This is the body of a 52 g jet-shaped toy quadcopter: it gives the craft its looks, must meet a wall before the propellers do, may be dropped 1 m with the whole craft, and may weigh 13 g within 280 by 300 by 50 mm; 100,000 are needed a year. Measured from nose tip and floor, 40 mm propellers turn on upright shafts at x 96.5 and 199.5 on the centreline and at x 148, 47 mm to each side; their cross-shaped frame enters from below, with a deck 47.8 by 38.8 mm (top at 17.2, centre at x 148) and arms up to 7.2 mm wide, and is screwed to a 50 by 22 mm cover that lands from above at height 28. Three wheel units, 14.6 by 5.4 mm with a 10 mm tall blade on top, seat at height 13.6, at x 43.5 on the centreline and x 184, 40 mm to each side; each has a 3.4 mm bumper centred 9.2 mm ahead of its axle. On the deck stands a 35 by 32 mm circuit board with parts up to height 23.8, and under it hangs a battery bay of 48.6 by 39.6 mm. The frame also carries four 3 mm lamps, which look out over the arms at height 21.6, and a 31 mm antenna of 0.6 mm wire, which runs out at height 22.7 between the front and right propellers. Fingers reach the 16 mm wide grip of a battery latch on each side from below, up to height 11.3.

Expanded polypropylene springs back after a knock. At 35 g/L the solid body's 268 cm³ weigh 9.4 g, inside the 13 g allowed. Beads are fused by steam in a two-part mould.

Openings 46 mm across leave 3 mm round the propellers, and at least 13 mm of plan separates each blade circle from the outline. The openings widen by 2° both ways from the parting at height 19.2, so both halves draw. The wing is a plate about 7.4 mm thick at the root and 6.6 mm at the tip.

Ledges for the deck's corners lie at 16.9, which is 0.3 mm under the deck's top, so screwing the cover down squeezes the foam and takes up play.

The slots for the wheel units' blades reach height 24.1, above the wing's top at about 20.5. Two engine humps therefore run over the main wheels, and the cockpit over the nose wheel.

The part in FreeCAD (millimetres):

```python
"""Airframe."""

import math
import FreeCAD as App
import Part
from FreeCAD import Vector

CENTRE = 148
ARM_X, ARM_Y = 51.5, 47
ROTORS = {"front": (180, ARM_X), "rear": (0, ARM_X), "left": (270, ARM_Y), "right": (90, ARM_Y)}
DRAFT = 1
FOAM_DRAFT = 2
PLAY = 0.2
WING_TOP, WING_EDGE = 20.3, 0.9
ROOT_THICK, TIP_THICK = 7.4, 6.6
HALF_SPAN, TIP_RISE = 132.5, 2.2
DUCT_R, DUCT_WAIST, DUCT_SEAM, DUCT_EDGE, COCKPIT_EDGE = 23, 19.2, 0.3, 0.8, 1.5
PLAN = [(-3.4, 0, 2.6), (32, 17.5, 60), (90, 39.5, 4), (193, 134.2, 4), (204.7, 122.5, 3), (205, 78, 1.5), (250.2, 30, 3), (247.6, 15, 3),
        (238, 0, 3)]
NOSE_SWEEP = [(-2, 18.6), (10, 15.4), (34, 12.4)]
COCKPIT = [(0.7, 0.7, 22), (3, 2.2, 24.3), (7, 4.2, 26.7), (13, 7, 29.8), (21, 10.3, 33.6), (30, 13.2, 37.5), (40, 15.6, 41),
           (50, 17.2, 42.9), (61, 18, 43.5), (72, 18.2, 42.2), (84, 18, 39)]
ARCH = [(0.86, 0.29), (0.7, 0.57), (0.5, 0.81), (0.27, 0.95)]  # the cockpit's section, as shares of half width and height
CANOPY, CANOPY_DEPTH = [(30.5, 3.2), (37, 8.2), (48, 9.2), (60, 8.6), (62.5, 5.2), (67, 2.6)], 0.7
BACK = [(44, 19.8, (6, 19.7), (10, 19.9), (14, 19.7), 18),
        (60, 21.2, (9, 21.1), (14, 21.6), (19, 21.3), 25.5),
        (76, 22.6, (12, 22.4), (17, 23.3), (23, 23), 31.5),
        (92, 26.4, (15, 25.2), (20, 26.7), (28, 26.1), 38.2),
        (108, 30.2, (17, 28.4), (21, 30.4), (32, 29.6), 46),
        (124, 30.9, (16.5, 28.8), (21, 33), (35, 32.1), 52),
        (140, 30.9, (16, 28.8), (20.5, 34.6), (37, 33.7), 56),
        (156, 30.9, (16, 28.8), (20.5, 35.4), (38.5, 34.7), 58.5),
        (172, 30.9, (16, 28.6), (20.5, 35.5), (39.5, 34.8), 60),
        (188, 29.6, (15, 27.6), (20.5, 34.8), (40, 34.1), 60.5),
        (204, 26.6, (12.5, 25.2), (20.5, 33.7), (41, 32.9), 61),
        (220, 22.8, (10, 22.2), (19.5, 32.4), (43, 31), 61.5),
        (236, 19.9, (10, 19.7), (17.5, 30.2), (44, 28.8), 62),
        (252, 19.5, (11.5, 19.4), (15.5, 26.6), (44, 25.6), 62)]
NOZZLE_FLOOR = [(211, 31.5), (216.5, 38), (207.5, 46), (230, 56.5), (262, 56.5), (262, 16.5)]
NOZZLE_TOP = [(206.5, 26), (214, 38), (201.5, 46.5), (229, 59), (263, 59), (263, 12)]
NOZZLE_RADII = (1.2, 1, 2.5, 1, 1, 1)
FIN_TIP = [(241, 30.5), (246.5, 27.2), (249, 22.5)]  # the fins' rounded ends, seen from the side
BELLY = [(1.2, 17.4, 0.3, 0.9), (5, 14.7, 1, 2.4), (12, 12.5, 2, 4.8), (24, 10.8, 4.5, 10), (40, 10.1, 8, 16), (54, 10, 12, 21),
         (66, 9.2, 18, 26), (78, 7.4, 23, 31), (92, 7.8, 25.5, 35), (108, 10, 27, 40), (124, 7.8, 28, 44), (140, 6.9, 28, 46),
         (156, 6.9, 28, 47), (172, 7.8, 28, 47), (188, 11.4, 28, 46), (204, 12.3, 26, 43), (220, 12.5, 22, 37), (234, 14.6, 16, 28)]
VENT_D, VENT_DEPTH = 6, 0.3
WING_VENTS, HUMP_VENTS = [(197, 104), (176, 107)], [(116, 27), (178, 27), (200, 33), (178, 50), (200, 54)]
GEAR_PAD, GEAR_PAD_LOW = (26, 15), 10  # the pads that hold the main wheels' forks
POCKET, POCKET_TOP, POCKET_R, LEDGE_R, SQUEEZE = (48.6, 39.6), 24, 4, 10, 0.3
HATCH = (46.4, 16.4)
LAMP_NOTCH, LAMP_NOTCH_TOP = 4, 23.7
DECK_TOP = 17.2
ARM_FLARE = 7.2
COVER = (50, 22)
COVER_LOW = 28
COVER_TOP = 31
ANTENNA_AT, ANTENNA_L, ANTENNA_TURN, ANTENNA_Z, ANTENNA_SLOT = (-15.8, 6.2), 31, 125, 22.7, 1.4
WIRE_D = 0.6
GRIP_W = 16
SCOOP_TOP = 11.3
WHEEL_D = 12
WHEELS = {"nose": (43.5, 0), "left": (184, -40), "right": (184, 40)}
FORK = (14.6, 5.4)
FORK_TOP = 7.6
FORK_BOSS_X = -9.2
FORK_BOSS_D = 3.4
PEG = (10, 1.4)
PEG_L = 10


def lean(height, draft=DRAFT):
    return abs(height) * math.tan(math.radians(draft))


def along(bearing, radius):
    """The place at a radius on an arm of that bearing."""
    turn = math.radians(bearing)
    return round(radius * math.cos(turn), 4), round(radius * math.sin(turn), 4)


def motor_at(name):
    x, y = along(*ROTORS[name])
    return Vector(CENTRE + x, y, 0)


def grown(size, by):
    return size[0] + 2 * by, size[1] + 2 * by


def both_sides(half):
    """A closed outline from its right half, given from front to back."""
    return [*half, *[(p[0], -p[1], *p[2:]) for p in reversed(half) if p[1]]]


def polygon(points):
    return Part.Face(Part.makePolygon([*points, points[0]]))


def rounded_outline(corners, z, inset=0.0):
    """A wire through corners (x, y, radius), each rounded with its own radius; inset: how far a clockwise outline is drawn in."""
    ends = []
    for before, corner, after in zip([corners[-1], *corners], corners, [*corners[1:], corners[0]]):
        p, radius = Vector(corner[0], corner[1], z), corner[2]
        a = (Vector(before[0], before[1], z) - p).normalize()
        b = (Vector(after[0], after[1], z) - p).normalize()
        half = math.acos(a.dot(b)) / 2
        leg, reach = radius / math.tan(half), radius / math.sin(half)
        middle = (a + b).normalize()
        centre = p + middle * reach
        # Corners that point outward get tighter, the others wider
        scale = (radius - math.copysign(1, a.cross(b).z) * inset) / radius
        ends.append([centre + (q - centre) * scale for q in (p + a * leg, p + middle * (reach - radius), p + b * leg)])
    edges = []
    for arc, following in zip(ends, [*ends[1:], ends[0]]):
        edges += [Part.Arc(*arc).toShape(), Part.LineSegment(arc[2], following[0]).toShape()]
    return Part.Wire(edges)


def plan_block(z0, z1, draft):
    """The airframe's plan as a block, full size at z0 and narrowing toward z1."""
    corners = both_sides(PLAN)
    return Part.makeLoft([rounded_outline(corners, z0), rounded_outline(corners, z1, lean(z1 - z0, draft))], True, True)


def blended(corners, x):
    """A section across the airframe through corners (y, z, leg): each is blended from one leg before it to one leg after it."""
    ends = []
    for before, corner, after in zip([corners[-1], *corners], corners, [*corners[1:], corners[0]]):
        p = Vector(x, corner[0], corner[1])
        a, b = (p + (Vector(x, q[0], q[1]) - p).normalize() * corner[2] for q in (before, after))
        ends.append((a, p, b, corner[2]))
    edges = []
    for (a, p, b, leg), following in zip(ends, [*ends[1:], ends[0]]):
        if leg:
            curve = Part.BezierCurve()
            curve.setPoles([a, p, b])
            edges.append(curve.toShape())
        edges.append(Part.LineSegment(b, following[0]).toShape())
    return Part.Wire(edges)


def turned(profile):
    """A solid of revolution about z from its half section, (radius, z)."""
    return polygon([Vector(r, 0, z) for r, z in profile]).revolve(Vector(0, 0, 0), Vector(0, 0, 1), 360)


def rectangle(size, z, radius):
    x, y = size[0] / 2, size[1] / 2
    corners = [(x, y), (-x, y), (-x, -y), (x, -y)]
    if radius:
        return rounded_outline([(u, v, radius) for u, v in corners], z)
    return Part.makePolygon([Vector(u, v, z) for u, v in [*corners, corners[0]]])


def slab(size, z0, z1, radius=0.0, draft=DRAFT):
    """A rectangular pad or pocket, of that size at z0 and narrowing toward z1."""
    inset = lean(z1 - z0, draft)
    return Part.makeLoft([rectangle(size, z0, radius), rectangle(grown(size, -inset), z1, radius - inset if radius else 0)], True, True)


def side_block(arc, corners, half_width):
    """A block across the airframe; seen from the side, an arc and the corners (x, z) that close it."""
    arc = [Vector(x, -half_width, z) for x, z in arc]
    corners = [Vector(x, -half_width, z) for x, z in corners]
    outline = Part.Wire([Part.Arc(*arc).toShape(), *Part.makePolygon([arc[-1], *corners, arc[0]]).Edges])
    return Part.Face(outline).extrude(Vector(0, 2 * half_width, 0))


def vents(places, radius, z, height, body):
    """What the round vents take out of the top of a body."""
    marks = [Part.makeCylinder(radius, height, Vector(x, y, z)) for x, y in both_sides(places)]
    return Part.makeCompound(marks).cut(body.translated(Vector(0, 0, -VENT_DEPTH)))


def cockpit_section(x, half, crown):
    side = [(half * 1.02, WING_TOP - 1.5), *[(half * u, WING_TOP + (crown - WING_TOP) * v) for u, v in ARCH]]
    points = [Vector(x, y, z) for y, z in [*side, (0, crown), *[(-y, z) for y, z in reversed(side)]]]
    arch = Part.BSplineCurve()
    arch.interpolate(Points=points, Parameters=[0, 1.4, 2.6, 3.7, 4.6, 5.4, 6.2, 7.1, 8.2, 9.4, 10.8])
    return Part.Wire([arch.toShape(), Part.LineSegment(points[-1], points[0]).toShape()])


def back_section(x, spine, valley, inner, outer, foot):
    sunk = 1.6  # the flanks run on into the wing
    run = (foot - outer[0]) / max(outer[1] - WING_TOP, 2)
    half = [(*valley, 1), (*inner, 2), (*outer, min(3.5, (outer[0] - inner[0]) * 0.4)), (foot + run * sunk, WING_TOP - sunk, 0)]
    ridge = (0, spine + (spine - valley[1]) / 2, valley[0] * 2 / 3)
    return blended([*[(-y, z, leg) for y, z, leg in reversed(half)], ridge, *half], x)


def belly_section(x, keel, half, wide):
    top = WING_TOP - 1.8
    shoulder = min(max(WING_TOP - ROOT_THICK, keel + 3) + 1.2, top - 0.3)
    side = [(half, keel, min(half * 0.6, 3)), (wide, shoulder, 0), (wide - 0.05, top, 0)]
    return blended([*[(-y, z, leg) for y, z, leg in reversed(side)], *side], x)


def wing_arc(root_drop, tip_drop):
    """Three points of an arc across the span, so far below the top of the wing, which curves up toward the tips."""
    rise = TIP_RISE + root_drop - tip_drop
    return [Vector(-10, k * HALF_SPAN, WING_TOP - root_drop + rise * k * k) for k in (-1.3, 0, 1.3)]


def wing_plate():
    over, under = wing_arc(0, 0), wing_arc(ROOT_THICK, TIP_THICK)
    section = Part.Wire([Part.Arc(*over).toShape(), Part.LineSegment(over[2], under[2]).toShape(),
                         Part.Arc(*under).toShape(), Part.LineSegment(under[0], over[0]).toShape()])
    plate = plan_block(WING_TOP + 3, WING_TOP - 9, FOAM_DRAFT).common(Part.Face(section).extrude(Vector(280, 0, 0)))
    top_and_bottom = sorted(plate.Faces, key=lambda face: face.Area)[-2:]
    plate = plate.makeFillet(WING_EDGE, [edge for face in top_and_bottom for edge in face.Edges])
    # The underside sweeps up to the tip of the nose
    plate = plate.cut(side_block(NOSE_SWEEP, [(NOSE_SWEEP[-1][0], 0), (NOSE_SWEEP[0][0], 0)], 25))
    return plate.cut(vents(WING_VENTS, VENT_D / 2, WING_TOP, 5, plate))


def cockpit():
    hump = Part.makeLoft([cockpit_section(*row) for row in COCKPIT], True, False, False, 8)
    canopy = polygon([Vector(x, y, WING_TOP + 8) for x, y in both_sides(CANOPY)]).extrude(Vector(0, 0, 20))
    hump = hump.cut(canopy.cut(hump.translated(Vector(0, 0, -CANOPY_DEPTH))))
    # The front duct cuts off its back
    hump = hump.cut(Part.makeCone(DUCT_R, DUCT_R + lean(29, FOAM_DRAFT), 29, Vector(CENTRE - ARM_X - 0.15, 0, DUCT_WAIST - 1)))
    wall = [face for face in hump.Faces if isinstance(face.Surface, Part.Cone)][0]
    return hump.makeFillet(COCKPIT_EDGE, [edge for edge in wall.Edges if edge.CenterOfMass.z > WING_TOP])


def nozzle(side):
    """The room in a nozzle, between its outline below the floor and its outline above the humps."""
    return Part.makeLoft([rounded_outline([(x, side * y, r) for (x, y), r in zip(corners, NOZZLE_RADII)], z)
                          for corners, z in ((NOZZLE_FLOOR, WING_TOP - 2), (NOZZLE_TOP, WING_TOP + 16))], True, True)


def back():
    """The spine and the two engine humps, with their nozzles and fins."""
    humps = Part.makeLoft([back_section(*row) for row in BACK], True, False, False, 8)
    humps = humps.cut(vents(HUMP_VENTS, VENT_D / 2 * 0.9, WING_TOP + 1, 20, humps))
    for side in (1, -1):
        humps = humps.cut(nozzle(side))
    humps = humps.cut(side_block(FIN_TIP, [(260, FIN_TIP[-1][1]), (260, FIN_TIP[0][1])], 30))
    return humps.common(plan_block(WING_TOP - 9, WING_TOP + 17, FOAM_DRAFT + 1))


def belly():
    return Part.makeLoft([belly_section(*row) for row in BELLY], True, False, False, 8)


def facing_pod(shape, name):
    """A round shape about z, turned so that its seam line lies in the slot of that rotor's arm."""
    return shape.rotated(Vector(0, 0, 0), Vector(0, 0, 1), ROTORS[name][0] - 180)


def duct(name):
    lower = Part.makeCone(DUCT_R + lean(DUCT_WAIST, FOAM_DRAFT), DUCT_R, DUCT_WAIST)
    upper = Part.makeCone(DUCT_R, DUCT_R + lean(28, FOAM_DRAFT), 28, Vector(0, 0, DUCT_WAIST))
    return facing_pod(lower, name).fuse(upper)


def duct_seam(name):
    """The ridge round a duct's waist, where the halves of the mould meet."""
    ridge = turned([(DUCT_R - DUCT_SEAM, DUCT_WAIST), (DUCT_R + DUCT_SEAM, DUCT_WAIST - 2 * DUCT_SEAM), (DUCT_R + DUCT_SEAM, DUCT_WAIST + DUCT_SEAM)])
    return facing_pod(ridge, name)


def duct_rim(foam, name):
    """The edges in which a duct meets the top of the airframe."""
    motor = motor_at(name)

    def on_wall(point):
        radius = math.hypot(point.x - motor.x, point.y - motor.y)
        return point.z > WING_TOP - 0.5 and abs(radius - DUCT_R - lean(point.z - DUCT_WAIST, FOAM_DRAFT)) < 0.01

    def places(edge):
        first, last = edge.FirstParameter, edge.LastParameter
        return [edge.valueAt(t) for t in (first, (first + last) / 2, last)]

    return [edge for edge in foam.Edges if not edge.Degenerated and all(on_wall(point) for point in places(edge))]


def pod_room():
    """What the pod takes out of the foam from below: the pocket with its ledges, the arms' slots, the lamps' notches, the fingers' scoops and the antenna's slot."""
    room = slab(POCKET, DECK_TOP - SQUEEZE, 0, POCKET_R, -DRAFT)
    room = room.fuse(slab(grown(POCKET, -0.1), DECK_TOP - 1, POCKET_TOP, LEDGE_R))
    slot, notch = (ARM_FLARE + PLAY) / 2, LAMP_NOTCH / 2
    half = [(slot + lean(DECK_TOP, FOAM_DRAFT), 0), (slot, DECK_TOP), (notch + lean(LAMP_NOTCH_TOP - DECK_TOP), DECK_TOP),
            (notch, LAMP_NOTCH_TOP - 0.6), (notch - 0.6, LAMP_NOTCH_TOP)]
    outline = [*half, *[(-u, z) for u, z in reversed(half)]]
    reach_x, reach_y = ARM_X - DUCT_R + 2, ARM_Y - DUCT_R + 2
    room = room.fuse(polygon([Vector(-reach_x, u, z) for u, z in outline]).extrude(Vector(2 * reach_x, 0, 0)))
    room = room.fuse(polygon([Vector(u, -reach_y, z) for u, z in outline]).extrude(Vector(0, 2 * reach_y, 0)))
    room = room.fuse(slab((GRIP_W + 1, 2 * (ARM_Y - DUCT_R + 4)), SCOOP_TOP + PLAY, 0, draft=-FOAM_DRAFT))
    antenna = slab((ANTENNA_L - 3, ANTENNA_SLOT), ANTENNA_Z + WIRE_D / 2 + 0.1, 0, draft=-FOAM_DRAFT)
    antenna.translate(Vector(ANTENNA_L / 2 + 3, 0, 0))
    antenna.rotate(Vector(0, 0, 0), Vector(0, 0, 1), ANTENNA_TURN)
    antenna.translate(Vector(*ANTENNA_AT, 0))
    return room.fuse(antenna)


def peg_room(z0, z1):
    """The hole for a fork's peg, narrowing from z0 up to z1."""
    x, y = (size / 2 for size in grown(PEG, 0.05))
    inset = lean(z1 - z0)
    room = Part.makeWedge(-x, z0, -y, -y + inset, -x + inset, x, z1, y, y - inset, x - inset)
    return room.rotated(Vector(0, 0, 0), Vector(1, 0, 0), 90)


def gear_room():
    """The pocket for a fork, with the slot for its blade; about the place of the wheel on the floor."""
    seat = WHEEL_D / 2 + FORK_TOP
    room = slab(grown(FORK, 0.05), seat, 0, 1, -DRAFT)
    boss = slab((FORK_BOSS_D + 2.7, FORK_BOSS_D + 0.1), seat, 0, FORK_BOSS_D / 2 - 0.2, -DRAFT)
    room = room.fuse(boss.translated(Vector(FORK_BOSS_X + 1.3, 0, 0)))
    return room.fuse(peg_room(seat, seat + PEG_L + 0.5)).removeSplitter()


def make_airframe():
    foam = wing_plate().fuse(belly())
    for name in ("left", "right"):
        x, y = WHEELS[name]
        foam = foam.fuse(slab(GEAR_PAD, WING_TOP - 4, GEAR_PAD_LOW, 5, 5).translated(Vector(x - 1.5, y, 0)))
    foam = foam.fuse(back())
    foam = foam.fuse(cockpit())
    for name in ROTORS:
        foam = foam.cut(duct(name).translated(motor_at(name)))
    for name in ("left", "right", "rear"):
        foam = foam.makeFillet(DUCT_EDGE, duct_rim(foam, name))
    for name in ROTORS:
        foam = foam.fuse(duct_seam(name).translated(motor_at(name)))
    for room in (pod_room(),
                 slab(HATCH, POCKET_TOP - 1, COVER_LOW + 1, 1, -FOAM_DRAFT),
                 slab(grown(COVER, 0.15), COVER_LOW, COVER_TOP + 3, 1, -FOAM_DRAFT)):
        foam = foam.cut(room.translated(Vector(CENTRE, 0, 0)))
    for x, y in WHEELS.values():
        foam = foam.cut(gear_room().translated(Vector(x, y, 0)))
    if not foam.isValid():
        foam.fix(1e-6, 1e-7, 1e-3)
    return foam


result = make_airframe()
Part.show(result)
```
